This is the outer side plate of a rubber track on a cleaning robot. Positions are (along, up) in mm from the glass midway between the wheels; the driven wheel is at +.
1. Driven wheel: 30 mm stub, pressed in at (440, 75).
2. Idler: axle end 25 mm with 12 mm flats, sliding from −421 to −453 at height 75. Its tension block has M5 screws at (−478, 75 ± 9.5).
3. Roller axles, M6: (±90, 36.8), (±270, 36.8).
4. Posts: M8 at (±340, 119) and (0, 72); locating spigots of 11 mm at (±197, 119).
5. Cross tubes, M10: (±285, 81). Handle, M8: (±212, 74).
6. Brush release, M6 stud: (405, 36).
7. Finger guards, M3: (±322, 110), (±324, 28), (±396, 68).
8. It carries up to 400 N of weight.
9. It stays inside the tread, 1030 × 150 mm.
10. 200 a year, used wet.

Nearly everything here is a hole in one plane, so a flat plate does the job. I laser-cut it from 6 mm 6061-T6 and finish the small holes and seats in a jig, which keeps wheels and posts in line with the opposite plate.

The outline is a slot shape, 996 × 116 mm, concentric with the wheels. It stays 17 mm off the glass.

Windows between the fixings take out about 0.5 kg. The tightest place is the end window, with 17 mm of plate below it and 29 above. With all 400 N at the wheel, the moment there is 400 × 0.134 = 54 N·m. Over 93 mm that is 580 N, or 7 MPa beside the guard's screw hole, in the lower strip, and bending of the strips adds under 20.

The idler's slot is 58 mm long and 12.4 high, so the flats guide the axle. The release stud gets a clinch nut, as 6 mm of aluminium thread would wear with repeated use.

CAD program (CadQuery, mm):

```python
"""Outer plate."""

from math import pi
import cadquery as cq

CLEAR = {3: 3.4, 4: 4.5, 5: 5.5, 6: 6.6, 8: 9, 10: 11}
CLINCH_HOLE = 8.7  # for an M6 self-clinching nut
WHEEL_Y, AXLE_Z = 440, 75
PLATE_T = 6
PLATE_H = 116
BELT_PITCH = 10
BELT_TOOTH = 2.5
PULLEY_TEETH = 40
PULLEY_R = PULLEY_TEETH * BELT_PITCH / (2 * pi) - 0.93  # T10: the tips lie 0.93 under the pitch line
ROLLER_D = 44
ROLLER_YS = (-270, -90, 90, 270)
ROLLER_Z = AXLE_Z - PULLEY_R + BELT_TOOTH + ROLLER_D / 2
POST_SPIGOT = (11, 4)
HOOK_AT, EYE_AT, MIDDLE_AT = (340, 119), (197, 119), (0, 72)
RELEASE_AT = (405, 36)
HANDLE_AT = (212, 74)
LONG_WINDOW, END_WINDOW, ROUND_WINDOW = (14, 190, 48, 108), (306, 388, 34, 104), (245, 82, 32)
AXLE_FLATS = 12
AXLE_SLOT = (408, 466)
BLOCK_Y = 478
BLOCK_SCREWS = 9.5
GUARD_SCREWS = ((322, 110), (324, 28), (396, 68))
TUBE_Y = 285
TUBE_Z = 81


def both(point):
    return [(-point[0], point[1]), point]


def punch(body, d, points):
    return body.pushPoints(points).circle(d / 2).cutThruAll()


def window(x0, x1, y0, y1, r):
    return (
        cq.Workplane("XY")
        .center((x0 + x1) / 2, (y0 + y1) / 2)
        .rect(abs(x1 - x0), abs(y1 - y0))
        .extrude(PLATE_T)
        .edges("|Z")
        .fillet(r)
    )


TRACK_POSTS, LOCATING_POSTS = [*both(HOOK_AT), MIDDLE_AT], both(EYE_AT)
DRIVE_AT, TUBE_AT = (WHEEL_Y, AXLE_Z), (TUBE_Y, TUBE_Z)
ROLLERS_AT = [(y, ROLLER_Z) for y in ROLLER_YS]
BLOCK_HOLES = [(-BLOCK_Y, AXLE_Z + s * BLOCK_SCREWS) for s in (-1, 1)]
OUTER_NUTS = [RELEASE_AT]
GUARD_TAPS = [p for at in GUARD_SCREWS for p in both(at)]
DRIVE_BORE = 30  # the driven wheel's bearing; the stub's hole has the size of its bore

# The drive wheel is at +x.
plate = (
    cq.Workplane("XY")
    .pushPoints([(0, AXLE_Z)])
    .slot2D(2 * WHEEL_Y + PLATE_H, PLATE_H)
    .extrude(PLATE_T)
)
plate = plate.cut(
    window(-AXLE_SLOT[1], -AXLE_SLOT[0], AXLE_Z - AXLE_FLATS / 2 - 0.2, AXLE_Z + AXLE_FLATS / 2 + 0.2, 3)
)
for s in (-1, 1):
    for (y0, y1, z0, z1), r in ((LONG_WINDOW, 14), (END_WINDOW, 18)):
        plate = plate.cut(window(s * y0, s * y1, z0, z1, r))

for d, points in (
    (DRIVE_BORE, [DRIVE_AT]),
    (CLEAR[8], TRACK_POSTS),
    (POST_SPIGOT[0], LOCATING_POSTS),
    (CLEAR[6], ROLLERS_AT),
    (CLEAR[5], BLOCK_HOLES),
    (ROUND_WINDOW[2], both(ROUND_WINDOW[:2])),
    (CLEAR[10], both(TUBE_AT)),
    (CLEAR[8], both(HANDLE_AT)),
    (CLINCH_HOLE, OUTER_NUTS),
    (3, GUARD_TAPS),
):
    plate = punch(plate, d, points)

result = plate
```
